- Purpose: carries one of four struts of a robot's upper body down to its chassis, hidden inside a plastic shell.
- Lower neighbour: a 3 mm chassis plate, top face at height 0, with a 9 mm hole on the post's axis for an M8 x 20 screw from below.
- Upper neighbour: the strut's foot, with a flat face 25 mm across at height 119. An M8 x 50 screw comes down its axis and sticks out 14 mm.
- Load: 130 N down and 19 N m of bending at the top.
- A lamp housing stands 14 mm from the axis.
- Indoors, dry; 800 a year.

The load is mostly bending, and it has to cross two bolted faces. I use 25 mm round bar in 6061-T6, faced to 119 mm, so that the post matches the foot's whole face. Bending stress is 19,000 / 1,534 = 12 MPa.

The joints matter more than the bar. To keep a 24 mm contact face closed under 19 N m, the screw must hold about 6 kN, which an M8 does easily.

Both ends are tapped M8 with 20 mm of full thread. The screws reach in 17 and 14 mm, at least 1.7 diameters, which suits aluminium. Both ends are alike, so the post can't be fitted upside down. A 0.5 mm chamfer breaks each rim.

The model, in CadQuery:

```python
"""Corner post."""

import cadquery as cq

FOOT_LOW = 256
PITCH = {3: 0.5, 4: 0.7, 5: 0.8, 6: 1, 8: 1.25, 10: 1.5}
TAP_DRILL = {3: 2.5, 4: 3.3, 5: 4.2, 6: 5, 8: 6.8, 10: 8.5}
CHAMFER = 0.5
CHASSIS_Z = 134
CHASSIS_T = 3
POST_D = 25


def tapped(d, depth):
    """Blind tapped holes; the tap drill runs on by three pitches and ends in its point."""
    drill = TAP_DRILL[d]
    drill_depth = depth + 3 * PITCH[d]
    return (
        cq.Workplane("XZ")
        .polyline([
            (0, 0),
            (d / 2, 0),
            (d / 2, depth),
            (drill / 2, depth),
            (drill / 2, drill_depth),
            (0, drill_depth + 0.3 * drill),
        ])
        .close()
        .revolve(360, (0, 0), (0, 1))
    )


CHASSIS_TOP = CHASSIS_Z + CHASSIS_T

CORNER_POST_SIZE = (POST_D, FOOT_LOW - CHASSIS_TOP, 8, 20)


def make_post(d, length, thread, depth):
    hole = tapped(thread, depth)
    return (
        cq.Workplane("XY")
        .circle(d / 2)
        .extrude(length)
        .edges("%CIRCLE")
        .chamfer(CHAMFER)
        .cut(hole)
        .cut(hole.mirror("XY", (0, 0, length / 2)))
    )


result = make_post(*CORNER_POST_SIZE)
```
